Please design the wheel that winds a robotic finger's pull line. It sits on a servo that turns through 270 degrees and stalls at 0.37 N m.

Heights are from the top of the servo's fixed boss. The output spline has 20 teeth, 5.0 mm over the tips and 4.5 at the roots, and ends at 3.0. An M2 screw with a 5.4 mm washer head goes into its end. The line is a 0.5 mm braid, leaves level at 2.7, and must be taken up by 28.5 mm with some travel to spare. It ends in a knot behind a brass bead, 2.5 mm across and 1.5 long, which has to be accessible from above. A fixed guard with a 15.9 mm bore surrounds the wheel; a slack line must not slip out between them. Indoors. We need 30 a year.

Taking up 28.5 mm in 270 degrees needs a line radius of at least 6.05 mm; more radius costs pull. I choose 7.0 mm, a groove floor of 6.75 plus half the line. That uses 234 degrees and pulls 0.37 / 0.007 = 53 N at stall.

The rims are 15.4 mm across, which leaves 0.25 mm to the guard, half the line's thickness. From the groove the line turns inward through a flared mouth and curves up on a 1.5 mm radius to the bead's seat in the top, so its own pull seats the bead. A plain 45-degree flare would fray the line: on either side it has two edges, which bend the line by about 55 and 45 degrees. So each side of the mouth is one lip, rounded to 0.5 mm, which leads the line from the groove into the hole.

Thirty a year suits printing: solid ABS in 0.1 mm layers. The web under the screw leaves a broach no way through, so the socket is printed round, 4.7 mm across, and a hot steel spline of the servo's size is pressed in to form the teeth. The model still has the toothed socket, not the round one to be printed. The wheel starts 0.3 mm above the boss, so 2.7 mm of spline carries the torque. That is 156 N on 20 x 0.25 x 2.7 mm², or about 12 MPa. A 1 mm web lies under the screw's head.

CAD program (FreeCAD, mm):

```python
"""Drum. Heights are from the servo's underside; the top of its boss is at z = 29."""

import math
import FreeCAD as App
import Part
from FreeCAD import Vector

OFF = Vector(0, 1, 0)
UP = Vector(0, 0, 1)
LEAD_CHAMFER = 0.3  # on the bottom edge of the lower rim
FAR = 30  # reach of a cut that runs out of the piece
BOSS_TOP, SPLINE_TOP = 29, 32
SPLINE_D, SPLINE_ROOT, SPLINE_TEETH = 5, 4.5, 20
HUB_Z = BOSS_TOP + 0.3
HORN_TOP = 34.2
DRUM_R, DRUM_FLANGE_R, DRUM_WEB, GROOVE_W = 6.75, 7.7, 1, 0.7
LINE_Z = 31.7
ANCHOR_R, ANCHOR_BEND, ANCHOR_D, ANCHOR_LIP = 5.1, 1.5, 1, 0.5  # from the groove the line turns in over a round lip, curves up through the drum to a bead, and is knotted behind it
BEAD_D = 2.5
BEAD_L = 1.5
BEAD_PLAY = 0.1
BEAD_Z = LINE_Z + ANCHOR_BEND
DRUM_TOP = BEAD_Z + BEAD_L


def bore(shape, start, end, d):
    """A round hole from one point to another."""
    start, run = Vector(start), Vector(end) - Vector(start)
    return shape.cut(Part.makeCylinder(d / 2, run.Length, start, run))


def outline(points):
    points = [Vector(*p) for p in points]
    return Part.Face(Part.makePolygon(points + points[:1]))


SPLINE_POINTS = [((SPLINE_ROOT, SPLINE_D)[k % 2] / 2 * math.cos(math.pi * k / SPLINE_TEETH), (SPLINE_ROOT, SPLINE_D)[k % 2] / 2 * math.sin(math.pi * k / SPLINE_TEETH), BOSS_TOP)
                 for k in range(2 * SPLINE_TEETH)]


def spline_socket(shape):
    shape = shape.cut(outline(SPLINE_POINTS).extrude(UP * (SPLINE_TOP - BOSS_TOP)))
    return bore(shape, (0, 0, BOSS_TOP), (0, 0, HORN_TOP + 1), 2.2)


ANCHOR = Vector(-ANCHOR_R, 0, BEAD_Z)

low, high = LINE_Z - GROOVE_W / 2, LINE_Z + GROOVE_W / 2
profile = outline([(0, 0, HUB_Z), (DRUM_FLANGE_R - LEAD_CHAMFER, 0, HUB_Z), (DRUM_FLANGE_R, 0, HUB_Z + LEAD_CHAMFER), (DRUM_FLANGE_R, 0, low - DRUM_FLANGE_R + DRUM_R), (DRUM_R, 0, low),
                   (DRUM_R, 0, high), (DRUM_FLANGE_R, 0, high), (DRUM_FLANGE_R, 0, DRUM_TOP), (0, 0, DRUM_TOP)])
piece = profile.revolve(Vector(0, 0, 0), UP, 360)
piece = spline_socket(piece)
piece = bore(piece, (0, 0, SPLINE_TOP + DRUM_WEB), (0, 0, DRUM_TOP), 5.7)

# the bead's seat, the curved way up to it, and that way's flared mouth in the groove
piece = bore(piece, ANCHOR, ANCHOR + UP * BEAD_L, BEAD_D + BEAD_PLAY)
way = Part.Face(Part.Wire(Part.makeCircle(ANCHOR_D / 2, ANCHOR, UP)))
piece = piece.cut(way.revolve(ANCHOR - Vector(ANCHOR_BEND, 0, 0), OFF, 90))
piece = bore(piece, (-ANCHOR_R - ANCHOR_BEND, 0, LINE_Z), (-FAR, 0, LINE_Z), ANCHOR_D)

# each lip's circle passes 0.02 beside the hole's wall and 0.002 over the groove's floor, so that the cuts cross cleanly
lip_y = ANCHOR_D / 2 + 0.02 + ANCHOR_LIP
lip_x = -math.sqrt((DRUM_R + 0.002 - ANCHOR_LIP) ** 2 - lip_y ** 2)
mouth = outline([(lip_x, lip_y, low), (1.2 * lip_x, 1.2 * lip_y, low), (1.2 * lip_x, -1.2 * lip_y, low), (lip_x, -lip_y, low)]).extrude(UP * GROOVE_W)
for y in (lip_y, -lip_y):
    mouth = mouth.cut(Part.makeCylinder(ANCHOR_LIP, GROOVE_W, Vector(lip_x, y, low)))
piece = piece.cut(mouth)

result = piece.removeSplitter()
Part.show(result)
```
